Our garden cart's wheels have a split rim, so that the tyre and its tube go on without levers. Design the half on the valve side.

Measure from the wheel's middle plane, z outward along the axle.
- Tyre 4.10/3.50-4: bead seat 100 mm in diameter, 55 mm between the flanges (27.5 mm for this half), flanges 120 mm across. Pressure 2 bar; the tyre is widest at about 177 mm diameter.
- The other half meets this one at z = 0 and is held by four M8 flange bolts on a 68 mm circle.
- A hub tube of 40 mm outside diameter passes through the centre. It is welded to the other half only.
- The tube's valve, 8 mm thick, comes inward through the bead seat at z = 14.5, midway between two bolts.

Each wheel carries up to 715 N, outdoors, on wet ground. With four wheels a cart we need 400,000 a year.

Air pressure tries to part the halves with 0.2 × π/4 × (177² - 100²) = 3,350 N, about 840 N a bolt, which M8 bolts hold easily. The sheet bends between each bolt's flange, whose edge lies 43 mm from the wheel's centre, and the wall at 49.25 mm. The wall keeps the disc's edge from tilting, so the moment is 840 × 6.25/2 = 2,625 N·mm. On a strip some 30 mm wide that makes 6 × 2,625/(30 × 1.5²) = 233 MPa, against a yield of 355 MPa. So 1.5 mm holds the air and leaves a third in hand for the wheel's load. I draw the half from 1.5 mm S355 in a forming grade, as a dish: a flat disc at the middle plane, a cylinder for the bead seat and a flange turned out to 120 mm.

Both bends have a 6 mm inside radius, so that the sheet draws without tearing and the bead has no sharp edge to sit on. The centre hole is 40.4 mm, which slips over the hub and centres the half.

The four 8.5 mm bolt holes and the 10 mm valve hole are pierced after the draw, because the draw would pull them out of shape. White powder coat keeps the weather off.

CAD program (CadQuery, mm):

```python
"""Outer rim."""

import cadquery as cq

PIVOT_HOLE = 8.5
BEAD_D, RIM_W, RIM_D, RIM_SHEET, RIM_R = 100, 55, 120, 1.5, 6
RIM_BOLTS = 4
RIM_PCD = 68
VALVE_AT = -45
VALVE_Z = 14.5
VALVE_HOLE = 10
HUB_HOLE = 40.4


def make_inner_rim():
    wall, flange = BEAD_D / 2, RIM_W / 2
    bend = RIM_R + RIM_SHEET  # outside radius of the bends
    rim = (
        cq.Workplane("XZ")
        .moveTo(HUB_HOLE / 2, 0)
        .lineTo(wall - bend, 0)
        .tangentArcPoint((bend, bend))
        .lineTo(wall, flange - RIM_R)
        .tangentArcPoint((RIM_R, RIM_R))
        .lineTo(RIM_D / 2, flange)
        .lineTo(RIM_D / 2, flange + RIM_SHEET)
        .lineTo(wall + RIM_R, flange + RIM_SHEET)
        .tangentArcPoint((-bend, -bend))
        .lineTo(wall - RIM_SHEET, bend)
        .tangentArcPoint((-RIM_R, -RIM_R))
        .lineTo(HUB_HOLE / 2, RIM_SHEET)
        .close()
        .revolve(360, (0, 0), (0, 1))
    )
    bolts = (
        cq.Workplane("XY")
        .polarArray(RIM_PCD / 2, 0, 360, RIM_BOLTS)
        .circle(PIVOT_HOLE / 2)
        .extrude(RIM_SHEET)
    )
    return rim.cut(bolts)


RIM_W = RIM_W  # between the flanges of the two halves

valve = (
    cq.Workplane("YZ", origin=(BEAD_D / 2 - RIM_R, 0, VALVE_Z))
    .circle(VALVE_HOLE / 2)
    .extrude(RIM_R)
    .rotate((0, 0, 0), (0, 0, 1), VALVE_AT)
)

result = make_inner_rim().cut(valve)
```
